Hoses and cables come up behind a lifting carriage and must be led forward past the column in a straight duct, which this piece carries; we need three a year. Distances y run backward from the column's front way, heights z from the carriage's lower edge. The piece can hold on to the left edge of a 40 mm steel plate that spans y = −50 to −10 and is 1,055 mm high. The duct is 620 mm long and 60 mm wide. Its underside lies above that edge on the line from y = 30, z = 1,040 to y = 610, z = 1,297. Another plate of the carriage crosses below at y = 609 to 639 and ends at z = 1,005. Duct, hoses and oil weigh about 30 kg.

The load is light, but it hangs up to 0.7 m behind the holding edge. One upright plate in the duct's own plane carries it without a joint.

I cut it from 25 mm S355. The thickness comes from the fastenings. The duct's two M6 screws are tapped into the plate's upper edge, and five M12 heads are counterbored 13 mm deep at the front, which leaves 12 mm under them. Those five screws are spread from z = 45 to 1,005, so the moment of 300 N × 0.7 m = 210 N m is shared over nearly a metre.

The lower edge rises steeply and passes the crossing plate at z = 1,019, 14 mm above it. Five windows with rounded corners leave a lattice of struts and save weight on the lift. Laser cutting gives outline and windows in one go.

CAD program (CadQuery, mm):

```python
"""Side bracket, drawn lying on its left face: x is the distance y behind the column's front way, y is the height z above the carriage's lower edge, and z runs to the right through the thickness."""

import cadquery as cq

PITCH = {4: 0.7, 5: 0.8, 6: 1, 8: 1.25, 10: 1.5, 12: 1.75, 16: 2, 20: 2.5}
CLEAR = {4: 4.5, 5: 5.5, 6: 6.6, 8: 9, 10: 11, 12: 13.5, 16: 17.5, 20: 22}
COUNTERBORE = {6: 11, 8: 15, 10: 18, 12: 20}
PAD_T = 10
WALL_T = 25
FRONT_T = 40
SIDE_BRACKET = [(-50, 10), (20, 10), (468, 900, 60), (728, 1120, 30), (728, 1240, 30), (610, 1297), (30, 1040), (-50, 1040)]
SIDE_BRACKET_WINDOWS = [
    [(640, 1190, 15), (465, 1130, 15), (465, 1060, 15), (640, 1120, 15)],
    [(385, 1105, 15), (235, 1040, 15), (235, 955, 15), (385, 1020, 15)],
    [(160, 1010, 15), (30, 950, 15), (30, 865, 15), (160, 925, 15)],
    [(390, 925, 15), (75, 790, 15), (228, 600, 15)],
    [(35, 700, 15), (195, 516, 15), (35, 190, 10)],
]
DUCT_WALL = 3


def outline(corners):
    """A plate through corners (x, y), or (x, y, radius) where they are rounded."""
    plate = cq.Workplane("XY").polyline([c[:2] for c in corners]).close().extrude(WALL_T)
    for x, y, radius in (c for c in corners if len(c) > 2):
        plate = plate.edges(cq.selectors.NearestToPointSelector((x, y, WALL_T / 2))).fillet(radius)
    return plate


bracket = outline(SIDE_BRACKET)
for window in SIDE_BRACKET_WINDOWS:
    bracket = bracket.cut(outline(window))

# Side bracket screws: M12, their heads sunk into the left face
SIDE_SUNK = 13
side_seats = cq.Workplane("XY").pushPoints([(-PAD_T - FRONT_T / 2, y) for y in (45, 280, 540, 800, 1005)])
bracket = bracket.cut(side_seats.circle(CLEAR[12] / 2).extrude(WALL_T))
bracket = bracket.cut(side_seats.circle(COUNTERBORE[12] / 2).extrude(SIDE_SUNK))

# Duct screws: M6 x 16, tapped into the sloping top edge, their threads at the major diameter
(x1, y1), (x0, y0) = SIDE_BRACKET[5], SIDE_BRACKET[6]
DUCT = cq.Plane(
    origin=((x0 + x1) / 2, (y0 + y1) / 2, WALL_T / 2),
    xDir=(x1 - x0, y1 - y0, 0),
    normal=(y0 - y1, x1 - x0, 0),
)
DUCT_THREAD = 16 - DUCT_WALL + 2 * PITCH[6]
duct_seats = cq.Workplane(DUCT).pushPoints([(-220, 0), (220, 0)])
bracket = bracket.cut(duct_seats.circle(6 / 2).extrude(-DUCT_THREAD))
bracket = bracket.cut(duct_seats.circle((6 - PITCH[6]) / 2).extrude(-(DUCT_THREAD + 3 * PITCH[6])))

result = bracket
```
